- Job: half of the lower body at one end of an outdoor delivery robot, around one wheel. It keeps spray off the frame.
- Datum: x = 0 at the face toward the robot's middle, y = 0 on its mid-plane and counted outward to this half's side, z = 0 at the belly. Sizes in mm.
- The other half meets it at y = 0. A tower shell stands on it at z = 153; both have 3 mm walls, and end at x = 132 and y = 210, with a corner radius of 55 seen from above.
- Wheel: 200 x 50, its tyre round in section (radius 24.5), axis at x = 127.5, z = -12, mid-plane y = 225. It steers up to 32° about x = 142.5, y = 180.
- An axle beam passes beyond x = 50, below z = 29.
- Frame: M5 threads at x = 40, y = 125, z = 15 (facing out) and x = 3, y = 115, z = 139. The frame fills x = 0 to 3 up to z = 123.5.
- Painted body colour. 20 a year.

Twenty a year can't pay for a mould, and the piece combines a wheel well, laps and a boss. So it is sintered in PA12, standing on its parting face, and painted.

The wall is 3 mm. The wheel arch has a radius of 110 mm and its well reaches in to y = 140. At full lock the tyre then keeps about 8 mm from the arch and 5 mm from the well's inner wall. The arch's outer edge is rounded by 2.5 mm.

Joints overlap, so that water doesn't find a straight gap. A 2 mm lip stands 6 mm above the top edge, inside the tower shell, and a 2 mm tongue reaches 6 mm behind the other half's end wall. Both have 0.3 mm of play. The short wall at x = 0 has no lap, and butts against the tower shell and the other half. It faces away from the wheel's spray, but rain can seep in there. So it can at the end wall's joint with the other half, where the tongue leaves the top 12 mm and the lowest 6 mm uncovered.

One screw passes a 14 mm boss from the well to the frame; the other passes the short wall that faces the robot's middle above the frame. A notch from x = 48, up to z = 31, clears the axle beam.

The model, in build123d:

```python
"""Lapped end shell. It comes out on the -y side: its y is the brief's with the sign turned."""

from functools import cache
from build123d import *

BODY_END = 412
TOWER_IN = 280
BODY_Y = 210  # half the width
BELLY_Z = 112
DECK_Z = 237
SEAM_Z = 265
CORNER_R = 55
SEAM_V = 1
ARCH_X, ARCH_R, ARCH_EDGE = 399, 110, 2.5
WALL, WELL_Y, AXLE_NOTCH, LAP_T, LAP_H, LAP_PLAY = 3, 140, (328, 143), 2, 6, 0.3
TOWER_L = BODY_END - TOWER_IN
TUBE = 20
DECK_T = 1.5
FRAME_BOTTOM = 117
HOOP_Y = 115
FRAME_TOP = DECK_Z - DECK_T
LOW_Z = FRAME_BOTTOM + TUBE / 2
WELL_SCREW_X = 320
SHELL_SCREWS_Z = (251, 310, 420)
TO_REAR = Rot(0, 90, 0)
TO_FAR = Rot(-90, 0, 0)
CUT = Mode.SUBTRACT


def block(xs, ys, zs, mode=Mode.ADD):
    """A box between limits."""
    with Locations((min(xs), min(ys), min(zs))):
        Box(abs(xs[1] - xs[0]), abs(ys[1] - ys[0]), abs(zs[1] - zs[0]), align=Align.MIN, mode=mode)


def rod(d, z0, z1, at=((0, 0),), mode=Mode.ADD):
    """A cylinder along z at each place."""
    with Locations(*at), Locations((0, 0, (z0 + z1) / 2)):
        Cylinder(d / 2, abs(z1 - z0), mode=mode)


def holes(d, at, reach=8):
    """Holes through a wall, along the z of each place."""
    rod(d, -reach, reach, at, CUT)


def plan(inset, start=0):
    """Half of a tower's outline from above."""
    with BuildSketch() as sketch:
        with Locations((start, 0)):
            Rectangle(TOWER_L - inset - start, BODY_Y - inset, align=Align.MIN)
        fillet(sketch.vertices().group_by(Axis.X)[-1].sort_by(Axis.Y)[-1], CORNER_R - inset)
    return sketch.sketch


def arch(r, y):
    """A wheel arch from the side, open toward the end of the body, on the plane at y."""
    with BuildSketch(Plane.XZ.offset(-y)) as sketch:
        with Locations((ARCH_X - TOWER_IN + r, 0)):
            SlotCenterToCenter(2 * r, 2 * r)
    return sketch.sketch


def tongue(heights):
    """Laps inside the end wall of the other half."""
    inside = TOWER_L - WALL
    block((inside - LAP_PLAY - LAP_T, inside + 1), (0, LAP_H), heights)
    block((inside - LAP_PLAY - LAP_T, inside - LAP_PLAY), (-LAP_H, 0), heights)


def end_shell_half(near=False):
    top, notch_x, notch_z = SEAM_Z - BELLY_Z, AXLE_NOTCH[0] - TOWER_IN, AXLE_NOTCH[1] - BELLY_Z
    screw = Pos(WELL_SCREW_X - TOWER_IN, WELL_Y, LOW_Z - BELLY_Z) * TO_FAR
    with BuildPart() as room:
        extrude(plan(WALL), amount=top)
        extrude(arch(ARCH_R + WALL, WELL_Y - WALL), amount=BODY_Y, dir=(0, 1, 0), mode=CUT)
        block((0, WALL), (0, BODY_Y), (FRAME_TOP + 0.5 - BELLY_Z, top), CUT)
    with BuildPart() as lip:
        extrude(Pos(0, 0, top - LAP_H) * plan(WALL - 1, 2 * WALL), amount=LAP_H - 1)
        extrude(Pos(0, 0, top - 1) * plan(WALL + LAP_PLAY, 2 * WALL), amount=LAP_H + 1)
        extrude(plan(WALL + LAP_PLAY + LAP_T), amount=top + LAP_H, mode=CUT)
    with BuildPart() as part:
        extrude(plan(0), amount=top)
        chamfer(part.faces().sort_by(Axis.Z)[-1].edges().filter_by(lambda e: e.center().Y > 1 and e.center().X > 1), SEAM_V)
        extrude(arch(ARCH_R, WELL_Y), amount=BODY_Y, dir=(0, 1, 0), mode=CUT)
        fillet(part.edges(Select.LAST).filter_by(lambda e: e.center().Y > WELL_Y + 1 and e.center().Z > 1 and (e.geom_type != GeomType.LINE or e.center().Y < BODY_Y - CORNER_R)), ARCH_EDGE)
        add(room.part, mode=CUT)
        add(lip.part)
        # room for the axle, and two screws into the frame
        block((notch_x, TOWER_L), (0, WELL_Y + 1), (0, notch_z), CUT)
        rod(14, HOOP_Y + TUBE / 2 - WELL_Y, -1, [screw])
        holes(5.5, [screw], TUBE)
        holes(5.5, [Pos(0, HOOP_Y, SHELL_SCREWS_Z[0] - BELLY_Z) * TO_REAR])
        if near:
            tongue((notch_z + LAP_H, top - 2 * LAP_H))
            mirror(about=Plane.XZ, mode=Mode.REPLACE)
    return part.part


@cache
def make_lapped_end_shell():
    return end_shell_half(near=True)


result = make_lapped_end_shell()
```
